Two hubs a year carry a small robot's driven wheels and pass the gearmotors' torque to them, 1.1 N m rated and 4.4 N m stalled. Along the axis, with z = 0 at the outer face of the outer bearing and positive outward, two 12 mm bore bearings and a spacer fill z -20 to 0; their inner rings are 15.8 mm across. The motor's 6 mm shaft has a flat 2.5 mm from its centre, from z -22 to its tip at -7.5, and the motor's boss ends at z -23. A 21 mm hole in the frame surrounds the hub from z 0 to 3. The wheel has a 12.7 mm hexagon bore, its hub face at z 8.5 and its outer face at 40.5, where a cap with an M8 screw clamps it. The wheel's load is 100 N at z 23.

The shaft's flat is the hard spot. About 13.5 mm of it engages, and pressure rising toward the flat's edge reaches some 90 MPa at rated torque and 355 MPa at stall. 6061 would yield there, so the hub is 7075-T6.

It is turned, with the journal and ring groove in one chucking. The 12.01 mm journal is a light press in the bearings. They sit between a 15 mm shoulder, which touches only the inner ring, and a snap ring in a groove 20 mm further in. The wheel's 100 N puts 2.6 N m on the journal, about 17 MPa.

An 18 mm collar passes the frame's hole with 1.5 mm to spare and gives the wheel its seat at z 8.5. From there a hexagon 12.55 mm across flats is milled, an easy fit in the wheel. It ends 0.5 mm short of the wheel's face, so the cap clamps the wheel and not the hub. The D bore is broached from the inner end, and the M8 thread is 16 mm deep.

The part in build123d (millimetres):

```python
"""Drive hub. It runs in two bearings of its own, so the gearmotor's shaft in the broached D bore carries torque only.
Its inner end lies on z = 0 here, which is z -22.5 in the brief; z points outward in both."""

import math
from build123d import *

PITCH = {2: 0.4, 3: 0.5, 4: 0.7, 5: 0.8, 6: 1, 8: 1.25}
POINT = 140  # drill point
EDGE = 0.5  # lead-in chamfers
BOX_W = 245
CHANNEL_T = 3
WALL_X = BOX_W / 2 - CHANNEL_T
WHEEL_W = 35
WHEEL_X = 125
CORE_SINK = 3
HEX_AF, HEX_PLAY = 12.7, 0.15  # 1/2 inch hexagon bore
BOSS_L = 6
SHAFT_D = 6
SHAFT_FLAT = 2.5
DRIVE_BEARING = (12, 24, 6, 15.8)  # 6901: bore, outside, width, inner ring
DRIVE_SPACER_L = 8
DRIVE_SEAT_L = 2 * DRIVE_BEARING[2] + DRIVE_SPACER_L
MOUNT_T = 29
MOTOR_X = WALL_X - MOUNT_T
HUB_X = MOTOR_X + BOSS_L + 0.5
HUB_SEAT, HUB_COLLAR, HUB_HEX, HUB_L = WALL_X - HUB_X, WALL_X + 1.5 - HUB_X, WHEEL_X + CORE_SINK - HUB_X, WHEEL_X + WHEEL_W - 0.5 - HUB_X
HUB_JOURNAL_D, HUB_SHOULDER_D, HUB_D, HUB_BORE_L, HUB_MOUTH_D, HUB_THREAD = 12.01, 15, 18, 16, 7.5, 16
GROOVE_D = 11.5
GROOVE_W = 1.1
GROOVE_AT = HUB_SEAT - DRIVE_SEAT_L
ON, UNDER = (Align.CENTER, Align.CENTER, Align.MIN), (Align.CENTER, Align.CENTER, Align.MAX)
CUT = Mode.SUBTRACT


def tap_drill(d):
    return round(d - PITCH[d], 1)


def point_of(d):
    return d / 2 / math.tan(math.radians(POINT / 2))


def blind_hole(d, depth):
    """A drilled hole with its point, down from the current locations."""
    Cylinder(d / 2, depth, align=UNDER, mode=CUT)
    with Locations((0, 0, -depth)):
        Cone(0, d / 2, point_of(d), align=UNDER, mode=CUT)


def half_section(*points):
    """The section of a turned piece from its (radius, z) corners."""
    with BuildSketch(Plane.XZ) as section:
        Polygon(*points, align=None)
    return section.sketch


def hub_hexagon():
    with BuildSketch() as hexagon:
        RegularPolygon((HEX_AF - HEX_PLAY) / 2, 6, major_radius=False)
    return hexagon.sketch


def shaft_section():
    """The gearmotor's D shaft."""
    with BuildSketch() as section:
        Circle(SHAFT_D / 2)
        with Locations((-SHAFT_FLAT, 0)):
            Rectangle(SHAFT_D, SHAFT_D, align=(Align.MAX, Align.CENTER), mode=CUT)
    return section.sketch


journal, groove, shoulder, collar = HUB_JOURNAL_D / 2, GROOVE_D / 2, HUB_SHOULDER_D / 2, HUB_D / 2
with BuildPart() as hub:
    revolve(half_section((0, 0), (journal - EDGE, 0), (journal, EDGE), (journal, GROOVE_AT - GROOVE_W), (groove, GROOVE_AT - GROOVE_W), (groove, GROOVE_AT),
                         (journal, GROOVE_AT), (journal, HUB_SEAT), (shoulder, HUB_SEAT), (shoulder, HUB_COLLAR),
                         (collar, HUB_COLLAR), (collar, HUB_L - collar + HEX_AF / 2 - EDGE), (HEX_AF / 2 - EDGE, HUB_L), (0, HUB_L)), Axis.Z)
    with BuildSketch(Plane.XY.offset(HUB_HEX)):
        Circle(HUB_D)
        add(hub_hexagon(), mode=CUT)
    extrude(amount=WHEEL_W, mode=CUT)
    extrude(shaft_section(), amount=HUB_L, mode=CUT)
    Cone(HUB_MOUTH_D / 2, 0, HUB_MOUTH_D / 2, align=ON, mode=CUT)
    with Locations((0, 0, HUB_L)):
        Cylinder(4, HUB_THREAD, align=UNDER, mode=CUT)
        blind_hole(tap_drill(8), HUB_L - HUB_BORE_L)

result = hub.part
```
